Two of these parts fork the foot of a vertical lifting jack and hang it from a chassis beam. There are two jacks per machine, so 24 a year.

The datum is the jack's foot pin: 40 mm in diameter, level, and 125 mm above the floor. The jack's eye is 40 mm wide, and the fork's gap is 41 mm. The beam's front face is 100 mm behind the pin; its underside is 55 mm above the pin and runs back for 200 mm, with 15 mm corner radii. The jack's barrel, 120 mm in diameter, starts 55 mm above the pin.

The pin's head is held by one M10 screw, 33 mm behind the pin's axis. At its relief the jack pushes down with 102 kN, shared by the two parts. Keep 60 mm clear of the floor.

Each plate takes 51 kN, 100 mm ahead of the beam. The shape runs from a 45 mm radius round the pin to the beam's front edge, then 180 mm back under the beam, where it is welded. Its upper edge slopes so that it passes below the barrel. Its lower edge runs level to the back end, 45 mm below the pin's axis.

The weakest section is where the beam's corner radius ends, 115 mm from the pin, 20 mm thick and 100 mm deep: 51 kN × 115 mm / 33,300 mm³ = 176 MPa. That is about half the 345 MPa yield of S355 at this thickness, and comes only at the relief. The level lower edge gives this depth. If it sloped up to a back end only 30 mm deep, the section would be 72 mm deep: 51 kN × 115 mm / 17,300 mm³ = 339 MPa. That margin of 2% is too thin for a lifting jack: a relief that opens 3 bar above its 130 bar would take the plate past yield. The level edge clears the floor by 80 mm.

The profile is cut from 20 mm plate. The 40 mm bore is machined after welding, in line with its partner, because the welds pull the fork. A small lead-in helps the pin enter. All plates get the tapped M10 hole, so one part fits every position.

The part in OpenSCAD (millimetres):

```openscad
// Jack lug, drawn lying flat: the pin's axis is z, x points back under the beam, and y is up on the machine.

$fn = 96;
eps = 0.01;

LEAD_IN = 1;
RAIL_W = 200;
RAIL_H = 300;
FLAG_OUT = 13;
FLAG_SCREW = 10;
LUG_T = 20;
RAM_LUG_R = 45;
RAM_PIN_D = 40;
RAIL_Z = 330;
RAIL_LOW = RAIL_Z - RAIL_H / 2;
JACK_PIN_Z = 125;
JACK_REACH = 100;

// A round end about the origin, with tangents to the corners of its base, which are listed anticlockwise.
module lug(radius, base) {
    hull() {
        circle(radius);
        polygon(base);
    }
}

module flag_hole(pin_d) {
    translate([pin_d / 2 + FLAG_OUT, 0, -eps])
        cylinder(h = LUG_T + 2 * eps, d = FLAG_SCREW);
}

// A machined seat at the origin, with its lead-in
module bore(d, thickness) {
    translate([0, 0, -eps])
        cylinder(h = thickness + 2 * eps, d = d);
    translate([0, 0, thickness - LEAD_IN])
        cylinder(h = LEAD_IN + eps, r1 = d / 2, r2 = d / 2 + LEAD_IN + eps);
}

top = RAIL_LOW - JACK_PIN_Z;

// The lower edge runs level, which keeps the plate 100 deep under the beam
difference() {
    linear_extrude(LUG_T)
        lug(RAM_LUG_R, [
            [JACK_REACH + RAIL_W - 20, -RAM_LUG_R],
            [JACK_REACH + RAIL_W - 20, top],
            [JACK_REACH, top]
        ]);
    flag_hole(RAM_PIN_D);
    bore(RAM_PIN_D, LUG_T);
}
```
